Design the housing of a rubber impeller pump. It must sweep at least 43 mL a turn, run either way, and keep its ports apart without valves. Datums are the shaft axis and the housing's rear face.

- Ports: 1 NPT pipes from both sides, faces 60.3 mm from the axis, centres 15.9 mm above it and 24 mm forward
- Impeller: 12 blades, 65.5 mm over 4 mm tip beads, hub 39 mm, 46.4 mm long; squeeze each end 0.2 mm and each tip 1 mm
- Rear: a wearplate 75.95 mm in diameter stands 2.4 mm proud of the adapter and must take all the clamp load. Four M6 screws on a 60 mm square reach 6 mm in.
- Front: a flat cover, same screw pattern, 6.3 mm reach
- An O-ring 68 × 2 mm seals each end

Pressure is 2.1 bar, 3.9 bar with the outlet shut. The pipes hang 200 N on it. Brine and coolant; 2,000 a year.

Cam, passages and port bosses make this a casting. Investment casting in 316 needs no draft and leaves little to machine: faces, chamber, grooves and threads.

The bore is 63.5 mm, 1 mm inside the blade tips. A cam at the top rises 6 mm and sweeps π × (31.75² − 25.75²) × 46 mm³ = 49.9 mL a turn. It leaves 6.25 mm above the hub for a folded blade with its 4 mm bead. Its land spans 40°, more than the 30° between blades, so one blade always separates the ports.

The body is 48 mm long with a 2 mm rear register, which leaves the 46 mm chamber. The wearplate stands 2.4 mm proud, so 0.4 mm stays open and the screws load only the plate. Grooves 1.5 mm deep squeeze the O-rings by 25%.

The passages are 28 mm wide and stop either side of the land. The port threads are cut straight, as in a pipe coupling, and rely on sealant.

CAD program (FreeCAD, mm):

```python
"""Body."""

import FreeCAD as App
import Part
from FreeCAD import Vector
from math import acos, cos, degrees, radians, sin, sqrt

IN = 25.4
SHAFT_HEIGHT, PORT_HEIGHT = 3.5 * IN, 4.125 * IN
PORT_AT, PORT_SPAN = 5.25 * IN, 4.75 * IN
FOOT_HOLE_AT = PORT_AT - 8.75 * IN
FRONT_AT = FOOT_HOLE_AT + 10 * IN
M6 = 6
M6_HEAD = 4
M6_PITCH, M6_TAPPED = 1, 8.5
HEAD_D, HEAD_PITCH, LUG_R, BOSS_D = 82, 60, 7.5, 40  # large enough for the 1 NPT ports
COVER_T = 3.75  # 4 mm plate, ground on the inside
COVER_AT = FRONT_AT - M6_HEAD - COVER_T
BODY_L = 2 * (COVER_AT - PORT_AT)
PORT_RISE = PORT_HEIGHT - SHAFT_HEIGHT
BOSS_BLEND = 1  # a sharp cast corner would tear
NPT_D = 33.2
NPT_L, NPT_BORE, NPT_BORED = 20, (1 + 3 / 16) * IN, 25  # the tap drill size of 1 NPSC
THROAT_D, THROAT_END = 28, 21  # ball-ended passages that stop either side of the cam's land
BORE_D, CAM_RISE, CAM_LAND, RAMP_R = 63.5, 6, 40, 20  # land in degrees; sweeps 50 mL a turn, 87 L/min
RING_ID, RING_CORD, GROOVE_W, GROOVE_DEPTH = 68, 2, 2.8, 1.5  # O-ring 68 x 2
GROOVE_D = RING_ID + RING_CORD
REGISTER_D = 76
REGISTER_DEPTH = 2


def polar(r, angle, center=Vector(0, 0, 0)):
    return center + Vector(r * cos(radians(angle)), r * sin(radians(angle)), 0)


def corners(w, h):
    return [(w / 2, h / 2), (w / 2, -h / 2), (-w / 2, -h / 2), (-w / 2, h / 2)]


HEAD_SCREWS = corners(HEAD_PITCH, HEAD_PITCH)


def face_of(curves):
    return Part.Face(Part.Wire([c.toShape() for c in curves]))


def head_outline():
    """Outline of the body: flanks tangent to the barrel and to four screw lugs."""
    r = HEAD_D / 2
    flank = 45 - degrees(acos((r - LUG_R) / (HEAD_PITCH / sqrt(2))))
    outline = []
    for a in (0, 90, 180, 270):
        lug = polar(HEAD_PITCH / sqrt(2), a + 45)
        lug_start = polar(LUG_R, a + flank, lug)
        lug_end = polar(LUG_R, a + 90 - flank, lug)
        outline += [
            Part.Arc(polar(r, a - flank), polar(r, a), polar(r, a + flank)),
            Part.LineSegment(polar(r, a + flank), lug_start),
            Part.Arc(lug_start, polar(LUG_R, a + 45, lug), lug_end),
            Part.LineSegment(lug_end, polar(r, a + 90 - flank)),
        ]
    return face_of(outline)


def chamber_outline():
    """The bore with its cam on top: a concentric land between two straight ramps."""
    r, cam = BORE_D / 2, BORE_D / 2 - CAM_RISE
    land = 90 - CAM_LAND / 2
    bore = land - degrees(acos((cam - RAMP_R) / (r - RAMP_R)))  # where the ramp's fillet meets the bore
    center = polar(r - RAMP_R, bore)
    ramp = polar(RAMP_R, land, center)
    mid = polar(RAMP_R, (land + bore) / 2, center)
    left_ramp, left_mid = Vector(-ramp.x, ramp.y, 0), Vector(-mid.x, mid.y, 0)
    return face_of([
        Part.Arc(polar(cam, 180 - land), Vector(0, cam, 0), polar(cam, land)),
        Part.LineSegment(polar(cam, land), ramp),
        Part.Arc(ramp, mid, polar(r, bore)),
        Part.Arc(polar(r, bore), Vector(0, -r, 0), polar(r, 180 - bore)),
        Part.Arc(polar(r, 180 - bore), left_mid, left_ramp),
        Part.LineSegment(left_ramp, polar(cam, 180 - land)),
    ])


def tapped_holes(part, z, direction, d, pitch, depth):
    for x, y in HEAD_SCREWS:
        at = Vector(x, y, z)
        part = part.cut(Part.makeCylinder(d / 2, depth, at, direction))
        part = part.cut(Part.makeCylinder(round(d - pitch, 1) / 2, depth + 2 * pitch, at, direction))
    return part


def body_outside():
    boss = Part.makeCylinder(
        BOSS_D / 2, PORT_SPAN, Vector(-PORT_SPAN / 2, PORT_RISE, BODY_L / 2), Vector(1, 0, 0)
    )
    # Turn the seam towards the lugs, clear of the flanks
    boss = boss.rotated(Vector(0, PORT_RISE, BODY_L / 2), Vector(1, 0, 0), -90)
    outside = head_outline().extrude(Vector(0, 0, BODY_L)).fuse(boss)
    # Only the curves where the boss meets the head are neither lines nor circles
    blended = [e for e in outside.Edges if not isinstance(e.Curve, (Part.Line, Part.Circle))]
    return outside.makeFillet(BOSS_BLEND, blended)


def port_cylinder(d, depth):
    """A cylinder that goes inwards from the port's face."""
    return Part.makeCylinder(
        d / 2, depth, Vector(PORT_SPAN / 2, PORT_RISE, BODY_L / 2), Vector(-1, 0, 0)
    )


def throat():
    """The passage from a port's face into the chamber."""
    depth = PORT_SPAN / 2 - THROAT_END
    ball = Part.makeSphere(
        THROAT_D / 2, Vector(THROAT_END, PORT_RISE, BODY_L / 2), Vector(-1, 0, 0), 0, 90, 360
    )
    return port_cylinder(THROAT_D, depth).fuse(ball)


body = body_outside()

# Chamber, the wearplate's register, O-ring grooves and screw holes
body = body.cut(chamber_outline().extrude(Vector(0, 0, BODY_L)))
body = body.cut(Part.makeCylinder(REGISTER_D / 2, REGISTER_DEPTH))
for z in (REGISTER_DEPTH, BODY_L - GROOVE_DEPTH):
    groove = Part.makeCylinder((GROOVE_D + GROOVE_W) / 2, GROOVE_DEPTH, Vector(0, 0, z)).cut(
        Part.makeCylinder((GROOVE_D - GROOVE_W) / 2, GROOVE_DEPTH, Vector(0, 0, z))
    )
    body = body.cut(groove)
for z, direction in ((0, Vector(0, 0, 1)), (BODY_L, Vector(0, 0, -1))):
    body = tapped_holes(body, z, direction, M6, M6_PITCH, M6_TAPPED)

# 1 NPT
port = port_cylinder(NPT_D, NPT_L).fuse(port_cylinder(NPT_BORE, NPT_BORED)).fuse(throat())
body = body.cut(port).cut(port.mirror(Vector(0, 0, 0), Vector(1, 0, 0)))

result = body
Part.show(result)
```
